When a washing drone drifts into a wall, the tip of its lance arrives first, and a 1 mm spray orifice sits there. It needs a bumper that the pilot can also see from the ground.

Datum: the rear face of the nozzle's 14 mm hexagon, Z along the jet, in mm. The hexagon ends at z = 5. The body beyond it is 12.08 in diameter up to z = 19, where a ridge rises to 12.7 and tapers to 11.6 at the front face, z = 23. The orifice opens there. A spanner must still reach the hexagon with the bumper on.

The aircraft can lean on the wall with 90 N. The bumper must not touch the jet, mark stone or fall off, and it should be replaceable without tools. It lives in water and detergent. 200 a year.

The bumper is a plain round ring, so it is turned from bar. Orange acetal is easy to see, takes up little water, and is softer than stone.

The bore is 12.8 mm, which clears the nozzle's ridge. A groove 14.8 mm across, from z = 16.8 to 18.8, takes a 12 x 1.5 mm EPDM O-ring, and in front of it the bore is 13 mm. The groove leaves the O-ring's 1.5 mm cord 1.36 mm of room on the 12.08 mm body, which it grips, and 1.05 mm over the ridge, where it gives way. The forces to push the bumper on and pull it off are to be tested by hand.

Without the O-ring, a 12.0 mm bore could snap over the ridge itself, but not without tools. It would have to stretch by 0.7 mm, about 6%. Stretching just 5 mm of its 3 mm wall, at about 50 MPa, presses on the ridge with 4.7 kN all round; up the ridge's 8° slope, with a friction of 0.2, that asks a push of some 1.6 kN. Once home, the bore's square step would lock behind the ridge's square back.

The bore's rear chamfer is only 0.1 mm, which keeps the seat on the hexagon.

Its rear face rests on the hexagon's front, over about 25 mm², so 90 N presses with a little under 4 MPa. The hexagon itself stays free for a spanner.

The front ends at z = 28, 5 mm beyond the orifice, so the wall meets the ring first. The ring swells from 18 to 24 mm there for a broader contact. Its mouth flares from 13 to 19 mm, well clear of the jet.

The model, in FreeCAD:

```python
"""Nozzle guard."""

import FreeCAD as App
import Part
from FreeCAD import Vector

# The bore clears the nozzle's ridge; an O-ring 12 x 1.5 in its groove is the catch
GUARD = ([(18, 5, 0.5), (18, 12), (24, 19), (24, 28, 1)], [(12.8, 5, 0.1), (12.8, 16.8), (14.8, 16.8), (14.8, 18.8), (13, 18.8), (13, 23), (19, 28)])


def chamfered(steps, inward=True):
    """A turned profile as points in the XZ plane, with its chamfers worked in."""
    points = [Vector(s[0] / 2, 0, s[1]) for s in steps]
    face = Vector(-1 if inward else 1, 0, 0)
    around, out = [points[0] + face, *points, points[-1] + face], []
    for before, here, after, step in zip(around, around[1:], around[2:], steps):
        out += [here + (p - here).normalize() * step[2] for p in (before, after)] if len(step) > 2 else [here]
    return out


def half_section(profile):
    outside = chamfered(profile[0])
    inside = chamfered(profile[1], False)
    return Part.Face(Part.makePolygon(outside + inside[::-1] + outside[:1]))


result = half_section(GUARD).revolve(Vector(0, 0, 0), Vector(0, 0, 1), 360)
Part.show(result)
```
